The body of a model truck swings up about a hinge at the rear. This part carries the hinge, and fills the gap between the gearbox and the plate that holds the rear shocks. Sizes in mm from the rear axle's centre: x forward, y sideways, z up.

- The gearbox has two screw bosses at (±10, 30), ending at x = 0.
- The shock plate's front face is at x = −14. Long M3 screws run through plate and gap into those bosses.
- Two more M3 screws come through the plate at (±10, 58) and must hold in this part.
- The hinge's axis is at x = −4, z = 92. Its bushes, 4.3 long, are screwed on at y = ±45.8, pointing outward.
- The gearbox is round, 24 in radius about the axle.
- In a roll, one hinge may carry the truck's whole weight, 45 N.
- 5,000 a year, used outdoors.

Hinge and spacer are one moulded frame in tough nylon, so the shock plate and the body are located by the same part.

Two bosses, 7.6 mm thick, fill the 14 mm from gearbox to plate, with clear holes for the long screws. Two more at z = 58 have 13 mm deep holes in which the shorter screws form their thread. Thin bars join each pair, and flat braces spread outward from there to the hinge bar at y = 34.

Those braces matter. With 45 N on one bush, the hinge bar bends over 13 mm only, from the bush's middle to the edge of the brace. That gives 45 × 13 / 15.5 = 38 MPa in the 5.4 mm bar, which nylon bears. If the bars rose straight from the bosses at y = 10, the lever would be about 36 mm, nearly three times as long.

The two sloping braces are flat bars, 4.8 mm wide and 10 mm deep along x, from x = −11 to −1. A rolling truck can also push the hinge along x, and then they bend over the 50 mm between upper screw and bush, measured along the brace. Round 4.8 mm braces would see 45 × 50 / 10.9 = 206 MPa in one, or 103 MPa if both share equally, while damp nylon yields at about 45 MPa. The flat bars narrow by 1° both ways from x = −4, so that they leave the mould. Even with the whole load on one of them, that gives 45 × 50 / 77 = 29 MPa.

The bar's last 9 mm are 6.8 mm thick, to hold the hinge screws. The mould opens along x, and side cores form the two hinge holes.

The part in CadQuery (millimetres):

```python
"""Rear body mount. It also spaces the rear tower from the gearbox."""

from math import radians, tan
import cadquery as cq

WHEELBASE = 370
TYRE_R = 74
AXLE_Z = TYRE_R
DRAFT, CLEAR, PILOT = 1, 3.2, 2.4  # holes that M3 screws pass, and that they form their thread in
TOWER_BOLT = (10, 30)
TOWER_BOSS = 9
TOWER_T = 4
TOWER_X = {"front": TOWER_BOSS, "rear": -18}
RACK_BOLT = (10, 58)
TUBE_D = 5.4
HINGE = (374, 166)
HINGE_Y = 45.8
BRACE_X = (-11, -1)  # the sloping braces are deep along x, for a push on the hinge from ahead or behind
SIDES = (-1, 1)


def rod(a, b, d, end_d=None):
    start = cq.Vector(*a)
    way = cq.Vector(*b) - start
    if end_d:
        return cq.Solid.makeCone(d / 2, end_d / 2, way.Length, start, way)
    return cq.Solid.makeCylinder(d / 2, way.Length, start, way)


def pilot(a, b, d=PILOT):
    """A cored hole that narrows from its mouth at a."""
    return rod(a, b, d, d - 0.02 * (cq.Vector(*b) - cq.Vector(*a)).Length)


def boss(a, b, d):
    """A round boss that narrows by the draft."""
    return rod(a, b, d, d - 2 * tan(radians(DRAFT)) * (cq.Vector(*b) - cq.Vector(*a)).Length)


def flat_bar(a, b, width, ends):
    """A bar from a to b that reaches along x to both ends, and narrows on the way by the draft."""
    start = cq.Vector(*a)
    way = cq.Vector(*b) - start
    halves = [
        cq.Workplane(cq.Plane(start + way * 0.5, way, (s, 0, 0))).rect(way.Length, width).extrude(abs(end - start.x), taper=DRAFT)
        for s, end in zip(SIDES, ends)
    ]
    return halves[0].union(halves[1])


x, top, face = WHEELBASE - HINGE[0], HINGE[1] - AXLE_Z, TOWER_X["rear"] + TOWER_T
part = cq.Workplane(obj=rod((x, -HINGE_Y, top), (x, HINGE_Y, top), TUBE_D))
for s in SIDES:
    for a, b, d in ((HINGE_Y - 9, HINGE_Y, 6.8), (12, 20, 5.7)):
        part = part.union(rod((x, s * a, top), (x, s * b, top), d))
    for (y, z), start in ((TOWER_BOLT, 0), (RACK_BOLT, x + 3)):
        for end in (start, face):
            part = part.union(boss((x, s * y, z), (end, s * y, z), 7.6))
    part = part.union(rod((x, s * TOWER_BOLT[0], TOWER_BOLT[1]), (x, s * RACK_BOLT[0], RACK_BOLT[1]), TUBE_D - 0.6))
    part = part.union(flat_bar((x, s * RACK_BOLT[0], RACK_BOLT[1]), (x, s * 34, top), TUBE_D - 0.6, BRACE_X))
part = part.union(rod((x, -RACK_BOLT[0], RACK_BOLT[1]), (x, RACK_BOLT[0], RACK_BOLT[1]), TUBE_D - 1))
for s in SIDES:
    part = (
        part.cut(rod((0, s * TOWER_BOLT[0], TOWER_BOLT[1]), (face, s * TOWER_BOLT[0], TOWER_BOLT[1]), CLEAR, CLEAR + 0.3))
        .cut(pilot((face, s * RACK_BOLT[0], RACK_BOLT[1]), (x + 3, s * RACK_BOLT[0], RACK_BOLT[1])))
        .cut(pilot((x, s * HINGE_Y, top), (x, s * (HINGE_Y - 9), top)))
    )

result = part
```
